2,000 jaws a year, two for each small parallel gripper. A jaw carries the customer's fingertip and slides 4 mm on crossed rollers.

Datum: the free end of the finger, z toward the body, x outward from the middle of the sliding part.

- Fingertip: bolts to an 8 mm wide finger with two M3 at z = 4.2 and 11.6. The gripping face is at x = -0.5, and the finger must be free to z = 14.
- Rollers: two rows at y = ±4.25, z = 19.8; 1.5 mm diameter, 10 mm between end centres. They shift 1 mm each way along the jaw.
- Guide: a channel 9 mm wide, from z = 18 to 22.
- Drive foot: bears at z = 21.3 through a 0.4 mm plate, with an M2 screw at x = 0.7, entering 2.9 mm, and 2 mm dowels 2.9 mm to each side, entering 2.5 mm.
- When shut, the plane midway between the two jaws lies 8 mm inward of the datum. The jaw and a 0.4 mm plate over its end must stay short of it.

The free end may take 45 N sideways.

Finger and slider are one piece, because a joint between them would add play right where the lever is longest. I mill it from 420 stainless, then harden and grind only the raceways, so the threads stay tough.

The slider is 14.4 mm long. The rollers need 10 mm plus 2 mm of shift, so they never reach an end. It is 8 mm wide, which leaves 0.5 mm to each channel wall. The 90 degree vees have a relief groove in the root for the grinding wheel.

The finger is 5 mm thick and 16 mm long. Its weakest section is at the upper M3 hole: 45 N x 11.6 mm over (8 - 3) x 5² / 6 = 20.8 mm³ gives 25 MPa. The root has a 0.3 mm fillet.

In the slider's back, the M2 thread is 3.6 mm deep and the dowel holes 3.5 mm, all blind. The back's end edges carry a 0.4 mm chamfer to clear the bends of a folded plate.

The model, in build123d:

```python
"""Jaw."""

import math
from build123d import *

FINGER_L = 16
PITCH = {1.6: 0.35, 2: 0.4, 2.5: 0.45, 3: 0.5}  # ISO metric coarse
DOWEL_SLIP = 2.02
FINGER_T, FINGER_W, FINGER_GAP, FINGER_ROOT = 5, 8, 21, 0.3
FINGER_THREAD, FINGER_HOLES = 3, (4.2, 11.6)
SHUT = 3
SLIDER_L, SLIDER_TOP = 14.4, 21.3
PLATE_T = 0.4
PLATE_PLAY, PLATE_GAP = 0.2, 0.4  # at each end of the slider; between the two plates when shut
PLATE_INSIDE = SLIDER_L + 2 * PLATE_PLAY
SLIDER_EDGE = 0.4  # chamfer under the plate's bends
SLIDER_X = PLATE_GAP / 2 + SHUT + PLATE_T + PLATE_INSIDE / 2
FINGER_X = (FINGER_GAP + FINGER_T) / 2 - SLIDER_X  # from the slider's middle
CHANNEL_W = 9
RACE_Y, RACE_Z = (CHANNEL_W + FINGER_W) / 4, 19.8  # centre line of a roller row
ROLLER_D = 1.5
VEE = ROLLER_D / math.sqrt(2)  # from the row's centre to the root of each 90 degree vee
RELIEF_W, RELIEF_H = 0.4, 0.3  # groove along each root, where the wheel runs out and the rollers' edges go free
FOOT_X = 11.7
RACK_SCREW = 2
RACK_THREAD = 3.6
RACK_DOWEL_DX = 2.9  # a dowel on each side of the screw: they carry the grip and hold the drive foot in place
JAW_DOWEL_HOLE = 3.5
UP = (Align.CENTER, Align.CENTER, Align.MIN)
DOWN = (Align.CENTER, Align.CENTER, Align.MAX)


def drilled_depth(d, depth):
    return depth + 1.5 * PITCH[d]


def tapped(d, depth):
    """A blind thread, with the core hole that runs on under it."""
    with BuildPart() as hole:
        Cylinder(d / 2, depth, align=DOWN)
        Cylinder((d - PITCH[d]) / 2, drilled_depth(d, depth), align=DOWN)
    return hole.part


def vee(root, toward, z, x=0):
    """A 90 degree raceway seen along x, with its root at y = root."""
    with BuildSketch(Plane.YZ.offset(x)) as groove:
        Polygon((root, z), (root + toward * 1.5, z - toward * 1.5), (root + toward * 1.5, z + toward * 1.5), align=None)
    return groove.sketch


def raceway(root, toward, z, length):
    """The vee with the relief groove in its root."""
    with BuildPart() as race:
        extrude(vee(root, toward, z), length / 2, both=True)
        with Locations((0, root, z)):
            Box(length, 2 * RELIEF_H, RELIEF_W)
    return race.part


with BuildPart() as jaw:
    with Locations((0, 0, FINGER_L)):
        Box(SLIDER_L, FINGER_W, SLIDER_TOP - FINGER_L, align=UP)
    chamfer(jaw.edges().filter_by(Axis.Y).group_by(Axis.Z)[-1], SLIDER_EDGE)
    with Locations((FINGER_X, 0, 0)):
        Box(FINGER_T, FINGER_W, FINGER_L, align=UP)
    fillet(jaw.edges().filter_by(Axis.Y).group_by(Axis.Z)[1].sort_by(Axis.X)[1:3], FINGER_ROOT)
    for side in (-1, 1):
        add(raceway(side * (RACE_Y - VEE), side, RACE_Z, SLIDER_L), mode=Mode.SUBTRACT)
    with Locations(*[Plane((FINGER_X, 0, z), z_dir=(1, 0, 0)) for z in FINGER_HOLES]):
        Hole(FINGER_THREAD / 2)
    with Locations((FOOT_X - SLIDER_X, 0, SLIDER_TOP)):
        add(tapped(RACK_SCREW, RACK_THREAD), mode=Mode.SUBTRACT)
        with GridLocations(2 * RACK_DOWEL_DX, 0, 2, 1):
            Hole(DOWEL_SLIP / 2, JAW_DOWEL_HOLE)

result = jaw.part
```
